- Houses a position switch in the side slot of an air cylinder.
- Datum: back of the slot's lips, at mid-height; x along the slot, y up, z outward.
- Slot: mouth 8 mm, lips 1.5 mm thick; behind them 11 mm wide and 1.5 mm deep. The cylinder's underside is at y = -8.5 and may be bolted down.
- Clamp: M2.5 x 6 screw at x = 0, y = -5, in a brass insert 3.5 x 5 mm. It presses on the lower lip at 0.1 N m.
- Board 16 x 6.6 x 1 mm on edge, parts 2.3 mm high, entering from the end at x = 9, which a cap closes. Clear resin fills the rest.
- Cable 3.3 mm, leaving along z at x = 5.5; its 3.9 mm ferrule must not pull out.
- Lamp window at x = -6.3, y = -0.4: lens 2.15 mm, stem 1.45 mm.
- Up to 70 °C; 20,000 a year.

The clamp loads a thin flange in warm air, so the case is glass-filled, flame-retardant PBT, moulded round the insert.

A foot of 10.4 x 1.2 mm slides behind the lips. The lug beside the block carries the screw and stands 0.3 mm off the lip, so tightening pinches the lip between screw and foot. A shoulder above the insert takes the thrust. A rib reaching to y = -3.6 keeps the clamped flange short. The foot has 0.3 mm of play above and below it in the slot, so the lug ends at y = -8.1: a switch clamped low still clears a mounting surface by 0.1 mm. A lug ending at y = -8.4 could stand up to 0.2 mm past the underside and keep the cylinder from lying flat. The recess round the screw's hole is 4.6 mm wide, which leaves a rim of 0.7 mm at the lug's end.

The pocket is 4.2 x 7.5 mm at its open end and leaves walls of about 1 mm in a block 6.2 mm wide. Slides form the pocket and the gap under the lug.

The cable's notch is 3.5 mm wide: the sheath passes, the ferrule does not. Two 2.4 mm holes in the foot let resin in and air out. A stepped hole seats the lens.

CAD program (build123d, mm):

```python
"""Switch case."""

from build123d import *

LEAD = 0.3
DRAFT = 0.6
BODY_H = 17
SLOT_MOUTH = 8
SLOT_LIP = 1.5
CASE_NOSE, CASE_END, CASE_W, CASE_H, CASE_R = -10, 9, 6.2, 8.5, 1.5
FOOT_W, FOOT_T, FOOT_LEAD = 10.4, 1.2, 0.6
NECK_REACH = SLOT_MOUTH / 2 - 0.4  # a rib toward the lower lip keeps the clamped flange short
LUG_X, LUG_W, LUG_R, LUG_EDGE, LUG_Z = 0.6, 10, 1.8, 0.5, SLOT_LIP + 0.3
LUG_REACH = BODY_H / 2 - 0.4  # 0.1 short of what the cylinder is bolted to, with the foot at its lowest: it has 0.3 of play each way in the slot
CLAMP_Y, CLAMP_HOLE_D, CLAMP_RECESS_D, CLAMP_RECESS_DEEP = -5, 2.7, 4.6, 0.4
INSERT_D, INSERT_L = 3.5, 5  # knurled and moulded in, under a shoulder that takes the screw's thrust
POCKET_W, POCKET_H, POCKET_NOSE, POCKET_R = 4.2, 7.5, CASE_NOSE + CASE_R, 0.4
FILL_D, FILL_XS = 2.4, (-6, 6.5)  # in the foot: the resin goes in at one, and the air leaves at the other
LAMP_X, LAMP_Y, LAMP_D = -6.3, -0.4, 1.5
LENS_D = 2.2
LENS_HEAD = 0.5
CABLE_X = 5.5
NOTCH_W = 3.5


def switch_shell():
    """The case before its pocket and holes: the T-foot, the block and the clamp lug."""
    with BuildPart() as shell:
        with BuildSketch():
            with Locations((CASE_NOSE, 0)):
                Rectangle(CASE_END - CASE_NOSE + 2 * CASE_R, CASE_W, align=(Align.MIN, Align.CENTER))
        extrude(amount=CASE_H, taper=DRAFT)
        fillet(shell.edges().filter_by_position(Axis.Z, CASE_R, CASE_H + CASE_R), CASE_R)
        split(bisect_by=Plane.YZ.offset(CASE_END), keep=Keep.BOTTOM)
        with BuildPart() as lug:
            with Locations((LUG_X, 0, LUG_Z)):
                Box(LUG_W, LUG_REACH, CASE_H - LUG_Z, align=(Align.CENTER, Align.MAX, Align.MIN))
            draft(lug.faces().filter_by(Axis.Z, reverse=True), Plane.XY.offset(LUG_Z), DRAFT)
            fillet([e for e in lug.edges().filter_by(Plane.XY, reverse=True) if e.center().Y < -CASE_W], LUG_R)
            fillet([e for e in lug.edges().group_by(Axis.Z)[-1] if e.center().Y < -CASE_R], LUG_EDGE)
        with BuildSketch() as foot:
            with Locations((CASE_NOSE, 0)):
                Rectangle(CASE_END - CASE_NOSE, FOOT_W, align=(Align.MIN, Align.CENTER))
            chamfer(foot.vertices(), FOOT_LEAD)
        extrude(amount=-FOOT_T)
        with Locations((CASE_END, 0, 0)):
            Box(CASE_END - POCKET_NOSE, NECK_REACH, LUG_Z, align=(Align.MAX, Align.MAX, Align.MIN))
        for y in (CASE_W / 2, -NECK_REACH):  # roots of both flanges
            fillet(shell.edges().filter_by(Axis.X).sort_by_distance((0, y, 0))[0], POCKET_R)
    return shell.part


def board_room():
    with BuildPart() as room:
        with BuildSketch(Plane.YZ.offset(CASE_END)):
            with Locations((0, POCKET_H / 2)):
                Rectangle(POCKET_W, POCKET_H)
        extrude(amount=POCKET_NOSE - CASE_END, taper=DRAFT)
        fillet(room.edges().filter_by_position(Axis.X, CASE_NOSE, CASE_END - 1), POCKET_R)
    return room.part


def switch_pocket():
    """The room for the board and the notch for the cable, both open toward the cap."""
    with BuildPart() as pocket:
        add(board_room())
        with BuildSketch(Plane.XY.offset(POCKET_H - LEAD)):
            with Locations((CABLE_X, 0)):
                Circle(NOTCH_W / 2)
                Rectangle(CASE_END - CABLE_X, NOTCH_W, align=(Align.MIN, Align.CENTER))
        extrude(amount=CASE_H - POCKET_H + LEAD)
    return pocket.part


def fill_holes():
    with BuildPart() as holes:
        with Locations(*[(x, 0, -FOOT_T) for x in FILL_XS]):
            Cylinder(FILL_D / 2, FOOT_T + LEAD, align=(Align.CENTER, Align.CENTER, Align.MIN))
    return holes.part


with BuildPart() as case:
    add(switch_shell())
    add(switch_pocket(), mode=Mode.SUBTRACT)
    add(fill_holes(), mode=Mode.SUBTRACT)
    with Locations((0, CLAMP_Y, CASE_H)):
        CounterBoreHole(CLAMP_HOLE_D / 2, CLAMP_RECESS_D / 2, CLAMP_RECESS_DEEP, CASE_H - LUG_Z)
    with Locations((0, CLAMP_Y, LUG_Z)):
        Cylinder(INSERT_D / 2, INSERT_L, align=(Align.CENTER, Align.CENTER, Align.MIN), mode=Mode.SUBTRACT)
    with Locations((LAMP_X, LAMP_Y, CASE_H)):
        CounterBoreHole(LAMP_D / 2, LENS_D / 2, LENS_HEAD, CASE_H - POCKET_H + LEAD)

result = case.part
```
